- Sits on a 30 mm hollow turret shaft and keeps the bearing's inner ring apart from the encoder ring and worm wheel below.
- From the encoder ring's upper face (z = 0) to the bearing is 44 mm.
- A shim of 1 mm nominal, 30 × 42, lies on the encoder ring. The stack needs 0.05 mm of end play.
- Bearing 6806: its inner ring is about 33.8 mm outside. The outer ring begins at about 34.4 mm and stands still.
- The housing round it has a 42 mm bore.
- Axial load: about 700 N, from the worm gear and the arm's weight if the robot rolls over.
- Dry and sealed in. 25 a year.

The length follows from the gap: 44 - 1 - 0.05 = 42.95 mm. The shim takes up the tolerances, so the spacer needs no fitting.

Its outside is 34 mm. That covers the inner ring's face and stays clear of the outer ring, which it would otherwise brake. The bore is 30.2 mm, so it slides over the shaft by hand. Both ends have 0.3 mm chamfers.

The end faces that remain bear on π/4 × (33.4² - 30.8²) = 131 mm², so 700 N gives about 5 MPa. Aluminium is ample. It is turned from 6061-T6 bar and left uncoated, as it runs dry inside the seals.

CAD program (build123d, mm):

```python
"""Long spacer. z = 0 is its lower end, which lies on the shim, 1 mm above the encoder ring's upper face."""

from types import SimpleNamespace
from build123d import *

LARGE = SimpleNamespace(
    name="Large", module=2.5, worm=30, thread=44, collar=20, journal=(15, 35, 11), block_x=36, block_t=14, block_up=22, block_down=48, block_screws=(3, -43), block_dowel=(6, 10), dowel_y=-15,
    stub=12, stub_key=(4, 4, 12), coupling=(30, 35), hub_l=11, spider_bore=10, grub=(4, 6), face=97, bracket_t=10, bracket_screws=(6, -12), half=39, screw=5, motor=42, pilot=28, motor_pcd=35, motor_screw=4, out=22, peg=(4, 22),
    shaft=30, bore=16, wheel_w=24, hub=(44, 25), key=(8, 7, 40), key_z=11, near=(30, 42, 7), far=(25, 42, 9), spigot=47, cap=64, cap_pcd=56, ring=46, window=(12, 22), window_z=-27.5, window_at=180,
    gap=18, flange=(58, 6), flange_pcd=48, flange_screws=8, flange_screw=5, dowel=(6, 12), register=26, shim=(30, 42), worm_shim=(25, 35))
RING_W = 8
END_PLAY = 0.05
SHIM = 1
TURRET_GEAR_Z = 163
TURRET_BEARING_Z = 240
LEAD_IN = 0.5


def outline(*corners, plane=Plane.XY):
    """A sketch through corners (x, y), or (x, y, radius)."""
    with BuildSketch() as sketch:
        with BuildLine():
            Polyline(*[c[:2] for c in corners], close=True)
        make_face()
        for x, y, radius in (c for c in corners if len(c) > 2):
            fillet(sketch.vertices().sort_by_distance((x, y))[0], radius)
    face = sketch.face()
    return plane * Sketch([face if face.normal_at().Z > 0 else -face])


def turned(*corners, edge=LEAD_IN):
    """The half section through corners (diameter, z). Square outside corners get a lead-in chamfer; a third number gives a corner its own."""
    points = [Vector(c[0] / 2, c[1]) for c in corners]
    hand = sum(a.cross(b).Z for a, b in zip(points, points[1:] + points[:1]))
    section = []
    for k, (corner, here) in enumerate(zip(corners, points)):
        come, go = here - points[k - 1], points[(k + 1) % len(points)] - here
        size = corner[2] if len(corner) > 2 else edge if min(come.length, go.length) >= 3 * edge else 0
        if size and here.X > 0 and come.cross(go).Z * hand > 0 and abs(come.dot(go)) < 1e-6:
            section += [here - come.normalized() * size, here + go.normalized() * size]
        else:
            section.append(here)
    return outline(*[(p.X, p.Y) for p in section], plane=Plane.XZ)


def sleeve(bore, outer, length, edge=0.3):
    with BuildPart() as tube:
        revolve(turned((bore, 0), (outer, 0), (outer, length), (bore, length), edge=edge), Axis.Z)
    return tube.part


drive = LARGE
reach = TURRET_BEARING_Z - TURRET_GEAR_Z

result = sleeve(drive.shaft + 0.2, drive.shaft + 4, reach - drive.hub[1] - RING_W - SHIM - END_PLAY)
```
